Inside a sealed, dry box a gearmotor is centred by its spigot in the box's wall, but nothing stops it from turning. Design the bracket that does; 40,000 a year.

Datum is the motor's front face, with the shaft axis as x, pointing out. The face has six M3 holes on a 31 mm circle, the first at 0 degrees horizontally, around a 12 mm spigot. The body is 37 across and extends backward. The box's wall begins 4.6 ahead of the face, and M3 heads are 2.4 high. Toward the box's near corner, which lies to the left of one motor and to the right of the other, the wall rounds inward: 27.5 to the side of the axis and 19 below it, it begins only 1.7 ahead. Two plastic bosses for ST 3.5 screws end 22.4 below the axis, 26.5 behind the face and 22.5 to each side.

Peak torque is 1.4 N m, either way. The spigot sets the motor's height and must keep doing so, although the bosses' height will scatter by a few tenths.

The box is dry, so galvanised sheet will do, blanked and pierced in one stroke and bent once.

1.5 mm is what the gap allows: with a 2.4 mm screw head it makes 3.9 of the 4.6 mm. The upright is pierced for the six M3 screws and, at 12.2 mm, for the spigot, so the wall's bore and not the bracket centres the motor.

The foot runs 32 mm back under the motor, 53 wide, with its two screws 45 apart. The peak torque loads them with 1.4 / 0.045 = 31 N, one up and one down. Over 26.5 mm that bends each half of the foot to about 83 MPa.

The same long foot also gives up and down when both screws pull together, but it is not soft: it takes 3 x 210,000 x 14.9 / 26.5³ = 500 N a millimetre. Bosses 0.3 mm off load the spigot with up to 150 N and the foot with 200 MPa, which together with the torque can leave a slight set in mild sheet. On the 12 x 2.4 mm that the spigot fills in the wall, 150 N is under 6 MPa, so the spigot goes on setting the height.

The upright narrows to 42 at the top. Low down it is 53 wide, like the foot. At 55 it would clear the box's rounded corner by only 0.2 mm, less than the mouldings scatter; 53 leaves about 1 mm at the corner and 2 mm of sheet beside the foot's holes.

The part in CadQuery (millimetres):

```python
"""Motor angle. Takes the gearmotor's torque; its long foot gives to the height that the spigot sets. The motor's face bears on x = 0 and its axis is the x axis."""

from math import cos, pi, radians, sin
import cadquery as cq

SIDES = (1, -1)
CLEAR_M = 3.9
TOOTH_PITCH = 7.55
BIG_TEETH = 61
CARCASS_OUT = 2
RIB_H = 2.5
BIG_R = BIG_TEETH * TOOTH_PITCH / (2 * pi)
BIG = (137.5, BIG_R + CARCASS_OUT + RIB_H)


def polar(radius, angle, about=(0, 0)):
    return about[0] + radius * cos(radians(angle)), about[1] + radius * sin(radians(angle))


MODULE = 1.5
PINION_TEETH = 17
IDLER_TEETH = 30
RING_TEETH = 85
TO_IDLER = 195
TO_PINION = 155
IDLER = polar(MODULE * (RING_TEETH + IDLER_TEETH) / 2, TO_IDLER, BIG)
PINION = polar(MODULE * (IDLER_TEETH + PINION_TEETH) / 2, TO_PINION, IDLER)
MOTOR_FACE = 94.5
ANGLE_T = 1.5
ANGLE_HOLES = (68, 22.5)
SHELF_Z = 48
SPIGOT_D = 12

ANGLE_FOOT, ANGLE_HALF, ANGLE_UP, BEND_R = 32, (21, 26.5), 21, 1.5  # the lower half width clears the box's rounded corner by about 1
MOTOR_HOLES = [polar(15.5, 60 * k) for k in range(6)]  # the face of a 37 mm gearmotor: six M3 on a 31 circle

down = SHELF_Z - PINION[1]
t, half = ANGLE_T, ANGLE_HALF[1]

outline = (
    cq.Workplane("YZ", origin=(-ANGLE_FOOT, 0, 0))
    .polyline([
        (-half, down - 1),
        (half, down - 1),
        (half, down + 8),
        (ANGLE_HALF[0], ANGLE_UP),
        (-ANGLE_HALF[0], ANGLE_UP),
        (-half, down + 8),
    ])
    .close()
    .extrude(ANGLE_FOOT + t)
    .edges("|X and >Z")
    .fillet(3)
)
spigot_hole = cq.Workplane("YZ", origin=(-1, 0, 0)).circle((SPIGOT_D + 0.2) / 2).extrude(4)
motor_holes = cq.Workplane("YZ", origin=(-1, 0, 0)).pushPoints(MOTOR_HOLES).circle(3.4 / 2).extrude(4)
foot_holes = (
    cq.Workplane("XY", origin=(0, 0, down))
    .pushPoints([(ANGLE_HOLES[0] - MOTOR_FACE, s * ANGLE_HOLES[1]) for s in SIDES])
    .circle(CLEAR_M / 2)
    .extrude(t)
)

angle = (
    cq.Workplane("XZ")
    .moveTo(-ANGLE_FOOT, down)
    .lineTo(-BEND_R, down)
    .tangentArcPoint((t, down + t + BEND_R), relative=False)
    .lineTo(t, ANGLE_UP)
    .lineTo(0, ANGLE_UP)
    .lineTo(0, down + t + BEND_R)
    .tangentArcPoint((-BEND_R, down + t), relative=False)
    .lineTo(-ANGLE_FOOT, down + t)
    .close()
    .extrude(half, both=True)
    .intersect(outline)
    .cut(spigot_hole)
    .cut(motor_holes)
    .cut(foot_holes)
)

result = angle
```
